A spring balancer pulls on a robot's arm through a rod. This part joins the rod's end to a bearing on the arm's crank pin. The datum is the bearing's centre.

- Bearing: sealed spherical roller, 90 mm outside and 28 wide, with a grease groove round the middle of its outer ring. It must be held both ways along its axis and be replaceable.
- Rod: 70 mm across, with its shoulder 88 mm from the datum. Beyond that is an M30 × 2 thread, 30 mm long with the 5 mm relief at the shoulder, which must not work loose.
- Pull: 8.8 to 23.5 kN, repeated with each swing of the arm.
- Room: the arm's lug stands 24 mm from the bearing's mid-plane on one side; the other side is free for 50 mm. A collar 60 mm across reaches the bearing from the lug's side. Round the pin, the radius is limited to 76 mm.
- Dusty workshop; 150 a year.

The eye is milled from C45 plate, 44 mm thick, which leaves 2 mm to the lug. A 72 mm outer radius keeps 4 mm of room and puts a 27 mm wall round the bearing. Where a 10 mm grease port crosses that wall, half the pull gives an average of only 11,750 / (27 × 34) = 13 MPa, so plain carbon steel serves.

The bearing presses in from the free side, against a shoulder with an 82 mm opening that clears the collar. A circlip groove holds its other face, so it can be changed.

The neck is 64 mm wide and blends into the ring with 16 mm fillets. Its M30 × 2 thread is 33 mm deep, so the rod seats on its shoulder before its thread runs out. An M8 set screw from the side locks that thread. The thread's core hole ends only 4 mm short of the bearing's seat, so it is drilled short and its bottom milled flat: at full depth the point of a 28 mm drill, 8 mm long, would break through by 4 mm. The grease port is threaded M10 × 1 and leads to the bearing's groove.

The model, in FreeCAD:

```python
"""Rod eye. z = 0 is its face toward the lug, so the bearing's centre lies at z = 22; the rod comes in from -x."""

import math
import FreeCAD as App
import Part
from FreeCAD import Vector

X, Y, Z = Vector(1, 0, 0), Vector(0, 1, 0), Vector(0, 0, 1)
LEAD_IN = 0.8
RACE_PRESS = 0.01
LUG_R = 72
EYE_BEARING = (50, 90, 28)
EYE_SHOULDER_D = 82
EYE_CLIP_D = 93.5
EYE_CLIP_T = 3
ROD_THREAD = 30
ROD_PITCH = 2
ROD_THREAD_L = 30
EYE_T, EYE_NECK = 44, 88


def hole(place, way, d, depth, pitch=0):
    """A hole from the place on the face into the metal. With a pitch, the tap drill runs on past the thread."""
    shape = Part.makeCylinder(d / 2, depth, place, way)
    if pitch:
        tap_drill = round(d - pitch + 0.01, 1)
        shape = shape.fuse(Part.makeCylinder(tap_drill / 2, depth + 3 * pitch, place, way))
    return shape


def seat(place, way, d, depth):
    """A machined round seat with a lead-in. It starts at the place and goes into the metal."""
    lead_in = Part.makeCone(d / 2 + LEAD_IN, d / 2, LEAD_IN, place, way)
    return Part.makeCylinder(d / 2, depth, place, way).fuse(lead_in)


EYE_BEARING_Z = (EYE_T - EYE_BEARING[2]) / 2
EYE_NECK_W, EYE_R = 64, LUG_R
ROD_LOCK_D = 8
EYE_HOLES = [hole(Vector(-EYE_NECK, 0, EYE_T / 2), X, ROD_THREAD, ROD_THREAD_L + 3, ROD_PITCH),  # drilled short and milled flat, 4 from the bearing's seat
             hole(Vector(10 - EYE_NECK, -EYE_NECK_W / 2, EYE_T / 2), Y, ROD_LOCK_D, (EYE_NECK_W - ROD_THREAD) / 2 + 3),
             hole(Vector(0, -EYE_R, EYE_T / 2), Y, 10, EYE_R - EYE_BEARING[1] / 2 + 1)]  # grease reaches the groove of the bearing's outer ring
EYE_SEATS = {"bearing": seat(Vector(0, 0, EYE_T), -Z, EYE_BEARING[1] - RACE_PRESS, EYE_T - EYE_BEARING_Z),
             "shoulder": seat(Vector(0, 0, 0), Z, EYE_SHOULDER_D, EYE_BEARING_Z + 1)}
EYE_CLIP_Z, EYE_CLIP_W = EYE_T - EYE_BEARING_Z, EYE_CLIP_T + 0.15


def eye_outline():
    """The round eye and its neck, with a radius of 16 where they meet."""
    radius = 16
    half = EYE_NECK_W / 2
    v = half + radius
    u = -math.sqrt((EYE_R + radius) ** 2 - v ** 2)
    centre = Vector(u, v, 0)
    on_neck = Vector(u, half, 0)
    on_eye = centre * (EYE_R / (EYE_R + radius))
    toward_middle = (on_neck - centre) + (on_eye - centre)
    toward_middle.normalize()
    middle = centre + toward_middle * radius

    def below(p):
        return Vector(p.x, -p.y, 0)

    corner = Vector(-EYE_NECK, half, 0)
    edges = [Part.LineSegment(below(corner), below(on_neck)).toShape(),
             Part.Arc(below(on_neck), below(middle), below(on_eye)).toShape(),
             Part.Arc(below(on_eye), Vector(EYE_R, 0, 0), on_eye).toShape(),
             Part.Arc(on_eye, middle, on_neck).toShape(),
             Part.LineSegment(on_neck, corner).toShape(),
             Part.LineSegment(corner, below(corner)).toShape()]
    return Part.Face(Part.Wire(edges))


eye = eye_outline().extrude(Vector(0, 0, EYE_T))
for shape in EYE_SEATS.values():
    eye = eye.cut(shape)
eye = eye.cut(Part.makeCylinder(EYE_CLIP_D / 2, EYE_CLIP_W, Vector(0, 0, EYE_CLIP_Z)))
for shape in EYE_HOLES:
    eye = eye.cut(shape)

result = eye.removeSplitter()
Part.show(result)
```
